Please design the quarter-turn lock that holds down a removable cover on a pool robot. The owner works it with a coin, and it must stay in the cover when that comes off.

Heights are from the seat under the lock's head, positive up, in mm.
- Cover: recess 17.4 across, flush at about +3.3 on the axis; the cover's crown slopes from +4.4 to +2.1 across the recess. Its floor runs from 0 to −2.0, with a 5.3 hole whose sides can flex, and a slot 16 x 3.4 across it.
- Fixed frame below: from −2.1 to −4.4, with a 6.4 hole and the same slot. Under it, a lug stops rotation at both ends of the quarter turn, and a pip 0.22 high lies in the path, 7.1 from the axis.

As a worst case, 0.02 bar of pump pressure under the whole 120 x 75 cover lifts it with 18 N, and about 10 N of that comes here. Chlorinated water, sun. 20,000 a year.

Acetal suits a small part that must snap, slide and spring over a pip in water. It must be a UV-stabilised copolymer, as plain acetal chalks and cracks in the sun. It is moulded with the parting through its axis, and a side core hollows the stem.

The 17 mm head is 3.1 mm high, just under flush on the axis, with a 2 mm wide coin slot. Where the cover slopes down, the head's bevelled edge stands up to 0.45 mm proud. The stem is 5 mm. Below the cover's floor a 5.9 mm bead, tapered underneath, snaps through the 5.3 mm hole and keeps the lock captive.

Two wings reach 7.6 mm from the axis. Their top lies at −4.42, so at nominal size they slide under the frame with 0.02 mm to spare and ride over the pip with 0.2 mm of interference. Moulding does not hold that: ±0.05 mm on each of lock, cover and frame makes ±0.15 mm, so the wings may lie 0.13 mm too high, where square edges would catch on the edge of the frame's slot, and the interference at the pip runs from 0.05 to 0.35 mm. The wings' long upper edges therefore have 0.3 mm chamfers, which lead them under. At 5 N a wing and a lever of about 2.9 mm, the 2.8 x 1.6 mm section, less its chamfers, sees 14.5 / 1.12 = 13 MPa. The pip bends a wing harder: if the wing alone gives, 0.2 mm at 4.6 mm from the stem strains it by 1.5 x 1.6 x 0.2 / 4.6² = 2.3%. Wings that lie too high are pressed down by the frame right beside the stem, so the pip bends them by no more than its own 0.22 mm, or 2.5%. Acetal takes 2 to 4% in frequent use, so the grade must be one that stands at least 2.5%.

The model, in build123d:

```python
"""Coin lock. A quarter turn brings its two wings under the fixed frame, and a bead keeps it in the cover; z = 0 is the underside of its head."""

import math
from build123d import *

DRAFT = 0.55
COIN_D = 17
COIN_STEM = 5
COIN_BEAD = 5.9
COIN_WING = (7.6, 1.4, 1.6)
COIN_LEAD = 0.3  # chamfers that lead the wings under the frame
X, Y, Z = Vector(1, 0, 0), Vector(0, 1, 0), Vector(0, 0, 1)


def span(x0, x1, y0, y1):
    return [(x0, y0), (x1, y0), (x1, y1), (x0, y1)]


def inset(points, by):
    """A closed outline moved inward, by one distance or by one for each point."""
    points = [Vector(*p[:2]) for p in points]
    way = math.copysign(1, sum(a.cross(b).Z for a, b in zip(points, points[1:] + points[:1])))
    moved = []
    for k, p in enumerate(points):
        a, b = (p - points[k - 1]).normalized(), (points[(k + 1) % len(points)] - p).normalized()
        moved.append(p + Z.cross(a + b) * (way * (by[k] if isinstance(by, list) else by) / (1 + a.dot(b))))
    return [(p.X, p.Y) for p in moved]


def outline(axis, at, points, radius=0):
    """A closed wire square to an axis. Its points are (y, z), (x, z) or (x, y)."""
    spots = [Vector({"x": (at, u, v), "y": (u, at, v), "z": (u, v, at)}[axis]) for u, v in points]
    if not radius:
        return Wire.make_polygon(spots)
    corners = []
    for k, p in enumerate(spots):
        a, b = spots[k - 1] - p, spots[(k + 1) % len(spots)] - p
        half = math.radians(a.get_angle(b)) / 2
        leg = min(radius / math.tan(half), 0.48 * a.length, 0.48 * b.length)
        a, b = a.normalized(), b.normalized()
        corners.append((p + a * leg, p + (a + b).normalized() * (leg * (1 - math.sin(half)) / math.cos(half)), p + b * leg))
    return Wire([e for k, c in enumerate(corners) for e in (Edge.make_line(corners[k - 1][2], c[0]), Edge.make_three_point_arc(*c))])


def block(axis, start, end, points, draft=0.0, radius=0):
    """An outline drawn along an axis from start to end; draft narrows it toward the end."""
    first = outline(axis, start, points, radius)
    if not draft:
        return Solid.extrude(Face(first), {"x": X, "y": Y, "z": Z}[axis] * (end - start))
    by = abs(end - start) * math.tan(math.radians(draft))
    last = outline(axis, end, inset(points, by), radius and max(radius - by, 0.3))
    walls = [Face(Wire.make_polygon([a @ 0, a @ 1, b @ 1, b @ 0])) if a.geom_type == GeomType.LINE else Face.make_surface_from_curves(a, b) for a, b in zip(first.edges(), last.edges())]
    return Solid(Shell([Face(first), *walls, Face(last)]))


def peg(axis, start, end, at, d, draft=0.0):
    """A round boss or core pin along an axis, d across at its end and wider at its start by the draft."""
    u, v = at
    plane = Plane({"x": (start, u, v), "y": (u, start, v), "z": (u, v, start)}[axis], z_dir={"x": X, "y": Y, "z": Z}[axis] * (end - start))
    length = abs(end - start)
    return Solid.make_cone(d / 2 + length * math.tan(math.radians(draft)), d / 2, length, plane) if draft else Solid.make_cylinder(d / 2, length, plane)


def turned(profile):
    """A profile of (radius, z) revolved about z."""
    return Solid.revolve(Face(outline("y", 0, profile)), 360, Axis.Z)


def twice(*solids):
    """Each solid, and its copy half a turn about z."""
    return [*solids, *(s.rotate(Axis.Z, 180) for s in solids)]


grip, stem, (reach, half, thick) = 4.42, COIN_STEM / 2, COIN_WING
wing = [(half, -grip - thick), (half, -grip - COIN_LEAD), (half - COIN_LEAD, -grip)]  # y, z of half the section
with BuildPart() as lock:
    add(turned([(0, 3.1), (COIN_D / 2 - 0.6, 2.7), (COIN_D / 2, 2.1), (COIN_D / 2, 0.06), (stem, 0), (stem, -2.15), (COIN_BEAD / 2, -2.2), (COIN_BEAD / 2, -2.5), (stem, -3.8),
                (stem, -grip - thick), (0, -grip - thick)]))
    add(block("x", -reach, reach, [*wing, *((-y, z) for y, z in wing[::-1])]))
    add(twice(block("y", 0, 10, span(-1, 1, 1.5, 5), -DRAFT)), mode=Mode.SUBTRACT)
    add(peg("z", -8, -1, (0, 0), 2.4), mode=Mode.SUBTRACT)

result = lock.part
```
